The last shaft of a model crawler's gearbox drives both axles, one from each end. All positions are in mm rearward from the inner face of the front bearing.

- Bearings, 3 x 6 x 2.5: at −2.5 to 0 and 13.2 to 15.7.
- Gear wheel, 4 mm bore, pressed on from the rear: 6.2 to 11.8.
- The next shaft's gear wheel, which passes alongside: 0.6 to 4.6. Its teeth come within 2.5 mm of this shaft's axis.
- Joint cups, 3 mm bore: open from −9.2 to −4.6 and from 17.5 to 22.1. Each is held by an M2 set screw, at −7.0 and 19.9, both on the same side.

The shaft needs a little end play between its bearings. It turns at 1,300 rpm in grease. In a jam it carries 0.37 Nm, possibly all through one end. We build 3,000 gearboxes a year.

The 3 mm bores fix the ends, so strength has to come from the steel: 42CrMo4, turned and then ground on the journals. These are 2.99 mm, a sliding fit in bearings and cups. Between the bearings the shaft is 4 mm, ending 0.15 mm short of each one, and its shoulders touch only the inner rings.

A 4.8 mm collar, 1 mm wide, stops the wheel at 6.2. Behind it the seat is 4.025 mm, a press fit, with a tapered lead-in at the rear.

Each end has a flat 4 mm long, 1 mm from the axis, for its set screw. Counting only the 2.5 mm circle that fits inside the flatted section, 0.37 Nm gives 16 × 370 / (π × 2.5³) = about 120 MPa, modest for this steel. The whole shaft is 30.7 mm long and stops 0.3 mm short of each cup's floor.

The model, in FreeCAD:

```python
"""Output shaft. z runs rearward along its axis; the front bearing's inner face is at z = -1.2."""

import math
import FreeCAD as App
import Part
from FreeCAD import Vector

SHAFT_D, SHOULDER_D, FLAT_AT = 2.99, 4, 1  # shafts in 3 mm bearings; their flat lies 1 from the axis
END_PLAY = 0.15  # between each shoulder and its bearing
CASE_FRONT = -5.5
GEAR_FLOOR = -1.2
GEAR_ROOF = 12
BOSS_BACK = 16
OUTPUT_FACE = (5, 10.6)
PRESS = 0.025
STOP_D = 4.8


def turned(profile):
    """Revolves corners (r, z) about the z axis."""
    points = [Vector(r, 0, z) for r, z in profile]
    section = Part.Face(Part.makePolygon(points + points[:1]))
    return section.revolve(Vector(0, 0, 0), Vector(0, 0, 1), 360)


SEAT_R = (SHOULDER_D + PRESS) / 2
PLAIN_R = SHOULDER_D / 2
STOP_R = STOP_D / 2
LEAD_R = SEAT_R - 0.15
REAR_SHOULDER, OUTPUT_FLAT = GEAR_ROOF - END_PLAY, 4


def journals(front, back, middle):
    """A gear shaft's corners from its front end: a journal, what lies between the bearings, a journal."""
    r = SHAFT_D / 2
    return [(r - 0.2, front), (r, front + 0.2), (r, middle[0][1]), *middle, (r, middle[-1][1]), (r, back - 0.2), (r - 0.2, back)]


def wheel_seat(start, stop):
    """A lead-in, and the seat as far as the shoulder that the wheel is pressed up to."""
    return [(LEAD_R, start), (SEAT_R, start + math.copysign(0.2, stop - start)), (SEAT_R, stop)]


OUTPUT_SHAFT = journals(CASE_FRONT - 4.6, BOSS_BACK + 4.6, [
    (PLAIN_R, GEAR_FLOOR + END_PLAY), (PLAIN_R, OUTPUT_FACE[0] - 1), (STOP_R, OUTPUT_FACE[0] - 1), (STOP_R, OUTPUT_FACE[0]), *wheel_seat(REAR_SHOULDER, OUTPUT_FACE[0])[::-1]])


def gear_shaft(profile):
    front, back = profile[0][1], profile[-1][1]
    shaft = turned([(0, front), *profile, (0, back)])
    for z in (front, back - OUTPUT_FLAT):
        shaft = shaft.cut(Part.makeBox(2 - FLAT_AT, 4, OUTPUT_FLAT, Vector(FLAT_AT, -2, z)))
    return shaft


result = gear_shaft(OUTPUT_SHAFT)
Part.show(result)
```
